Each side of a drone's battery bay needs a catch for the sprung hook on the battery. The bay wall is a flat plate with an opening at its tail end, through which the hook passes. Distances are forward from the wall's tail end, and up from the lower screw.

- Wall: two M2 threads, 2.4 mm forward and 23 mm apart; opening from 2.9 to 19.9 mm up.
- Hook: 11.5 mm high, centred 11.4 mm up. Its holding face is 4.95 mm forward, and it stands 1.7 mm out from the wall's outer face. Its stem passes 0.3 mm below that face.
- The battery's button begins 0.3 mm behind the wall's end.
- Also on the wall's outer face: the flange of a hinge bracket, which ends 2.8 mm below the lower screw, and a tab of the deck, which begins 26.2 mm up.
- Load: 46 N rearward on each catch, when the 0.77 kg pack is stopped from 2 m/s within 20 mm and its rubber buffers push as well.
- Outdoor use, frequent battery changes.
- 2,000 a year.

The catch only has to bridge the opening and offer the hook a straight edge, so a flat strip on the outside of the wall is enough. It is laser-cut from 6061-T6 and anodised; no tool is needed.

The strip is 4.9 mm wide and 28.6 mm long, which leaves 0.2 mm each to the flange below and the tab above. Its front edge lies 4.9 mm forward of the wall's end, which leaves the hook 0.05 mm of play, and its rear edge is flush with the wall, clear of the button. At 2 mm thick it covers the hook's full 1.7 mm.

As a beam between its screws it carries 46 x 23 / 4 = 265 N mm. With a section modulus of 2 x 4.9² / 6 = 8 mm³ that is 33 MPa, against a yield of about 240. The two 2.2 mm holes keep 1.3 mm of metal beside them.

CAD program (CadQuery, mm):

```python
"""Keeper. x runs rearward and y up: the wall's tail end lies at x = 105.3, and the lower screw at y = 75.8."""

import cadquery as cq

CLEAR = {1.6: 1.8, 2: 2.2, 2.2: 2.4, 2.5: 2.7}  # for M2, ISO 273 fine
TAIL_X = 105.3
KEEPER_X, KEEPER_Z, KEEPER_T, KEEPER_SCREWS = (100.4, TAIL_X), (73.2, 101.8), 2, [(102.9, 75.8), (102.9, 98.8)]

keeper = (
    cq.Workplane("XY")
    .center(sum(KEEPER_X) / 2, sum(KEEPER_Z) / 2)
    .rect(KEEPER_X[1] - KEEPER_X[0], KEEPER_Z[1] - KEEPER_Z[0])
    .extrude(KEEPER_T)
    .edges("|Z")
    .fillet(1.2)
)
screws = cq.Workplane("XY").pushPoints(KEEPER_SCREWS).circle(CLEAR[2] / 2).extrude(KEEPER_T)

result = keeper.cut(screws)
```
